- Pinion half of a two-part gear: a wheel brings the torque in, this piece passes it on.
- Datum: fixed thrust face below, z = 0. The next gear on the same pin starts at z = 4.65.
- Runs on a fixed, hardened 3 mm m6 pin, in grease, at up to 3,440 rpm.
- Its brass wheel lies from z = 0.05 to 1.45. The wheel's hole follows 14 teeth of module 0.4, 5.1 mm inside and 5.95 mm outside; its slots are 0.04 mm narrower than this piece's teeth.
- Drives a steel wheel of 62 teeth, module 0.4, profile shift -0.2, at 15.2 mm centres, from z = 2.05 to 4.15.
- 0.15 N m at stall, in both directions.
- The works cannot grind a bore under 3 mm.
- Quantity: 10,000 a year.

The centres and the 62-tooth wheel call for 14 teeth, with a profile shift of +0.2 to match the wheel's -0.2. Tooth force is 0.15 / 0.0028 = 54 N, or about 230 MPa at the root over the wheel's 2.1 mm face.

The same teeth run the full 4.55 mm length, so one hobbing pass does both jobs. Over the lowest 1.4 mm they are turned down to 6.0 mm. There the brass wheel is pressed on, 0.05 mm tight on the tips and 0.04 mm across each tooth, up to the shoulder that the full teeth leave. Torque passes by form, not by friction.

The piece spins on a hardened pin, so it is 16MnCr5, case-hardened and ground in the bore to 3.02 mm. Pressing the wheel on closes the bore, so it is ground to 3.04 mm from that end to 1.5 mm past the shoulder.

The model, in build123d:

```python
"""First pinion. Its underside is z = 0 here, 0.05 above the thrust face that is the brief's datum."""

import math
from build123d import *

SMALL_PINION = (0.4, 14, 0.2, 0.02)
PRESSURE_ANGLE = 20


def tip_d(gear):
    module, teeth, shift, _ = gear
    return module * (teeth + 2 + 2 * shift)


EDGE = 0.2
RUN = 0.02
BORE_RELIEF, BORE_RELIEF_L = 0.02, 1.5  # pressing the wheel on closes a pinion's bore, so it is ground wider from the wheel's end to so far past the shoulder
PIN_B_D = 3
WHEEL_1_H = 1.4
PINION_1_H = 4.55
SLEEVE_D = 4.6
SMALL_STUB_D = 6


def polar(radius, angle):
    return radius * math.cos(angle), radius * math.sin(angle)


def toothed(gear, outside_d, root_d=None, thinner=0):
    """The outline of a spur gear with involute teeth out to outside_d; the first gap lies on +x."""
    module, teeth, shift, backlash = gear
    alpha, pitch_r, pitch = math.radians(PRESSURE_ANGLE), module * teeth / 2, 2 * math.pi / teeth
    base_r, root_r = pitch_r * math.cos(alpha), root_d / 2 if root_d else pitch_r + module * (shift - 1.25)
    on_pitch = (module * (math.pi / 2 - 2 * shift * math.tan(alpha)) + backlash + thinner) / (2 * pitch_r)
    low, high = max(base_r, root_r + 0.3 * module), outside_d / 2

    def flank(r, gap, side):
        roll = math.acos(base_r / r)
        return polar(r, gap * pitch + side * (on_pitch + math.tan(roll) - roll - math.tan(alpha) + alpha))

    arcs = []
    for gap in range(teeth):
        arcs += [[flank(r, gap, -1) for r in (high, (low + high) / 2, low)],
                 [flank(low, gap, -1), polar(root_r, gap * pitch), flank(low, gap, 1)],
                 [flank(r, gap, 1) for r in (low, (low + high) / 2, high)],
                 [flank(high, gap, 1), polar(high, (gap + 0.5) * pitch), flank(high, gap + 1, -1)]]
    return Face(Wire([Edge.make_three_point_arc(*arc) for arc in arcs]))


def cut_teeth(gear, z0, z1):
    """Cuts the tooth gaps into the blank between two heights."""
    d = tip_d(gear) + 0.04
    with BuildSketch(Plane.XY.offset(z0)) as gaps:
        Circle(d / 2 + 1)
        add(toothed(gear, d), mode=Mode.SUBTRACT)
    extrude(gaps.sketch, z1 - z0, mode=Mode.SUBTRACT)


def half_section(*points):
    """Half the section of a round piece, from (diameter, z) corners."""
    with BuildSketch(Plane.XZ) as section:
        with BuildLine():
            Polyline([(d / 2, z) for d, z in points], close=True)
        make_face()
    return section.sketch


def pegs(places, d, z0, z1, draft=0, mode=Mode.ADD):
    """Round bosses or holes of diameter d at z0, which narrow by draft toward z1."""
    with BuildSketch(Plane.XY.offset(z0)) as circles:
        with Locations(*places):
            Circle(d / 2)
    extrude(circles.sketch, z1 - z0, taper=draft, mode=mode)


def bores(places, d, z0, z1, draft=0):
    pegs(places, d, z0, z1, draft, Mode.SUBTRACT)


def disc(d, height):
    """The chamfered rim of a gear blank, from its underside up."""
    return (d - 2 * EDGE, 0), (d, EDGE), (d, height - EDGE), (d - 2 * EDGE, height)


def bore(d, height):
    """A bore with a chamfer at each mouth, from its top down."""
    return (d + 2 * EDGE, height), (d, height - EDGE), (d, EDGE), (d + 2 * EDGE, 0)


gear = SMALL_PINION
height = PINION_1_H
stub_d = SMALL_STUB_D
stub_h = WHEEL_1_H
bore_d = PIN_B_D + RUN
sleeve_l = 0

d, shoulder = tip_d(gear), sleeve_l + stub_h
sleeve = [*disc(SLEEVE_D, sleeve_l)[:2], (SLEEVE_D, sleeve_l)] if sleeve_l else []
with BuildPart() as pinion:
    revolve(half_section(*sleeve, (stub_d - 2 * EDGE, sleeve_l), (stub_d, sleeve_l + EDGE), (stub_d, shoulder), (d, shoulder),
                         *disc(d, height)[2:], *bore(bore_d, height)), Axis.Z)
    bores([(0, 0)], bore_d + BORE_RELIEF, 0, shoulder + BORE_RELIEF_L)
    cut_teeth(gear, 0, height)

result = pinion.part
```
